A 3.6 kg servo motor hangs shaft-up at the rear of a robot's base and drives the waist by a toothed belt. This plate carries it and sets the belt's tension. Datum: x = 0 on the waist axis, height 0 at the motor's mounting face.

- Motor axis at x −68.9: register 70 mm, four M5 on a 90 circle at 45°, flange 80 square and 8 thick.
- Adjustment: 2 mm each way along x.
- Bracket below, top at height 0, x −115 to −143, y ±61: M5 threads at x −137 and −123, y ±33.
- The base's rear face at x −115 can be pushed against at y ±54, height 6. Its opening is 96 wide.
- The belt wheel's underside is at height 17.5. Cables rise within 22 mm of the waist axis.
- Belt pull: about 600 N toward the waist, at height 26.
- 3,000 a year.

The belt's pull tips the motor as well as drawing it forward, so I want a stiff plate: 12 mm of 6061-T6, milled. That leaves 5.5 mm under the belt wheel. A 70 mm bore centres the motor, and its M5 screws thread into the plate from below.

Four slots, 5.5 mm wide with 2 mm of travel each way, lie over the bracket's threads. Four M5 at about 5 kN each hold 4 × 5,000 × 0.15 = 3 kN by friction, five times the pull. Clamping alone doesn't set the tension, so two ears reach out to y ±61, each with an M5 thread for a jack screw that pushes on the base. In the middle position the ears stand 3 mm behind the base's face, which leaves 1 mm at the end of travel.

The body is 84 mm wide, to pass the opening with 6 mm on each side, and stays at least 3.9 mm short of the cables. It is anodised.

CAD program (OpenSCAD, mm):

```openscad
// Waist motor plate. The motor's mounting face, height 0 in the brief, lies at z = 168 here.

$fn = 96;
eps = 0.01;

LEAD_IN = 0.5;
M = 5;
CLEARANCE = 5.5;

// The motor
MOTOR_SIDE = 80;
MOTOR_PILOT = 70;
MOTOR_CIRCLE = 90;

// The HTD belt stage
BELT_PITCH = 5;
BELT_PINION = 22;
BELT_WHEEL = 50;
BELT_LENGTH = 325;

// From length = 2 C + pi (D + d) / 2 + (D - d)^2 / 4 C, with the pitch diameters.
run = BELT_LENGTH - (BELT_PINION + BELT_WHEEL) * BELT_PITCH / 2;
step = (BELT_WHEEL - BELT_PINION) * BELT_PITCH / PI;
centres = (run + sqrt(run ^ 2 - 2 * step ^ 2)) / 4;

BELT_TRAVEL = 2;  // each way, for a motor that tensions its belt
BASE_REAR = -115;
WAIST_MOTOR_FACE = 168;
WAIST_MOTOR_AT = [-centres, 0];
WAIST_PLATE = 12;
WAIST_BRACKET = 28;
WAIST_BRACKET_HALF = 61;
PLATE_EAR = 10;
JACK_HALF = 54;
JACK_HEIGHT = 174;
CORNER = 5;

ear = BASE_REAR - BELT_TRAVEL - 1;
tail = BASE_REAR - WAIST_BRACKET - 3;
half = MOTOR_SIDE / 2 + 2;

module waist_motor_plate_outline() {
    // Rounds the inner corners beside the ears
    offset(r = -CORNER) offset(delta = CORNER) {
        offset(r = CORNER) offset(delta = -CORNER)
            translate([tail, -half])
                square([WAIST_MOTOR_AT[0] + half - 1 - tail, 2 * half]);
        translate([ear - PLATE_EAR, -WAIST_BRACKET_HALF])
            square([PLATE_EAR, 2 * WAIST_BRACKET_HALF]);
    }
}

// The motor's pilot bore, with a lead-in at its mouth
module pilot_bore() {
    r = MOTOR_PILOT / 2;
    rotate_extrude($fn = 192)
        polygon([
            [0, -eps],
            [r + LEAD_IN + eps, -eps],
            [r, LEAD_IN],
            [r, WAIST_PLATE + eps],
            [0, WAIST_PLATE + eps]
        ]);
}

module motor_holes() {
    for (k = [0:3])
        rotate((k + 0.5) * 90)
            translate([MOTOR_CIRCLE / 2, 0, -eps])
                cylinder(d = M, h = WAIST_PLATE + 2 * eps);
}

module slots() {
    for (x = [BASE_REAR - 22, BASE_REAR - 8], y = [-33, 33])
        translate([x, y, -eps])
            linear_extrude(WAIST_PLATE + 2 * eps)
                hull()
                    for (side = [-1, 1])
                        translate([side * BELT_TRAVEL, 0])
                            circle(d = CLEARANCE);
}

module jack_holes() {
    for (y = [-JACK_HALF, JACK_HALF])
        translate([ear - PLATE_EAR - eps, y, JACK_HEIGHT])
            rotate([0, 90, 0])
                cylinder(d = M, h = PLATE_EAR + 2);
}

difference() {
    translate([0, 0, WAIST_MOTOR_FACE])
        difference() {
            linear_extrude(WAIST_PLATE) waist_motor_plate_outline();
            translate(WAIST_MOTOR_AT) {
                pilot_bore();
                motor_holes();
            }
            slots();
        }
    jack_holes();
}
```
